- Adjusting screw that throttles the air leaving a cylinder's end cushion. Datum: the face on which its holder seats, outward positive.
- Holder: M5 × 0.5 thread from −0.8 to +2.2 mm; below it a smooth 5.4 mm bore down to −5.6 mm.
- A lock nut, 2.5 mm high, goes on top of the holder.
- Valve seat: the sharp edge of a 2.5 mm hole at −9.1 mm, at the bottom of a 5 mm chamber.
- Sealed in the holder's bore by an O-ring 3.5 × 1.
- Must close fully, open by about four turns with a small screwdriver, and never come out under pressure.
- 1.5 MPa proof, oily factory air.
- 6,000 a year.

Safety sets the layout: the needle enters its holder from below. A 5.3 mm collar is too wide for the M5 thread, so the needle stops after 2 mm of lift, which is four turns from shut.

The collar also carries the O-ring. Its 3.8 mm groove leaves 0.8 mm for a 1 mm cord, a squeeze of 20 %.

The cone runs from 1.7 to 3.3 mm over 3 mm and meets the 2.5 mm seat at half its length. The first turn opens about 1 mm², which is fine enough to tune by hand.

Everything but the slot is round, so the needle is turned from free-cutting steel bar, then nickel plated against damp air. The thread reaches 8.7 mm when one turn open. That leaves 4 mm above the lock nut for a slot 0.6 mm wide.

The model, in build123d:

```python
"""Cushion needle. As set, with z = 0 at the spot face."""

from collections import namedtuple
from build123d import *

Thread = namedtuple("Thread", "d pitch core")
M8 = Thread(8, 0.75, 7.2)  # M8 x 0.75: the holder's outer thread; here its diameter only carries the cuts past the needle's outside
M5 = Thread(5, 0.5, 4.5)  # M5 x 0.5: needle
EDGE = 0.5  # edge break and lead-in
VALVE_DEPTH = 9.1
SEAT_D = 2.5
NEEDLE_TOP, SLOT_W, SLOT_DEPTH = 8.7, 0.6, 1.2
NEEDLE_OPEN = 0.5  # set one turn off its seat
COLLAR_D, COLLAR_Z, COLLAR_L = 5.3, -5.4, 3.1  # keeps the needle from being screwed out
NEEDLE_GROOVE_D = 3.8
NEEDLE_GROOVE_W = 1.5
NEEDLE_NECK_D, NEEDLE_NECK_L = 4.2, 0.9
STEM_D, CONE_L = 3.3, 3  # the cone is as wide as the seat at half its length
TIP_D, TIP_Z = 2 * SEAT_D - STEM_D, NEEDLE_OPEN - VALVE_DEPTH - CONE_L / 2
DOWN = (Align.CENTER, Align.CENTER, Align.MAX)


def half_section(*points):
    """The (radius, z) outline of a turned shape."""
    with BuildSketch(Plane.XZ) as section:
        Polygon(*points, align=None)
    return section.sketch


def groove(z0, z1, d0, d1):
    """Cuts a square groove between two heights and two diameters."""
    revolve(half_section((d0 / 2, z0), (d1 / 2, z0), (d1 / 2, z1), (d0 / 2, z1)), Axis.Z, mode=Mode.SUBTRACT)


stem, collar, thread, top = STEM_D / 2, COLLAR_D / 2, M5.d / 2, COLLAR_Z + COLLAR_L
with BuildPart() as needle:
    revolve(half_section((0, TIP_Z), (TIP_D / 2, TIP_Z), (stem, TIP_Z + CONE_L), (stem, COLLAR_Z), (collar, COLLAR_Z), (collar, top), (thread, top),
                         (thread, NEEDLE_TOP - EDGE), (thread - EDGE, NEEDLE_TOP), (0, NEEDLE_TOP)), Axis.Z)
    groove(COLLAR_Z + (COLLAR_L - NEEDLE_GROOVE_W) / 2, COLLAR_Z + (COLLAR_L + NEEDLE_GROOVE_W) / 2, NEEDLE_GROOVE_D, M8.d)
    groove(top, top + NEEDLE_NECK_L, NEEDLE_NECK_D, M8.d)
    with Locations((0, 0, NEEDLE_TOP)):
        Box(M8.d, SLOT_W, SLOT_DEPTH, align=DOWN, mode=Mode.SUBTRACT)

result = needle.part
```
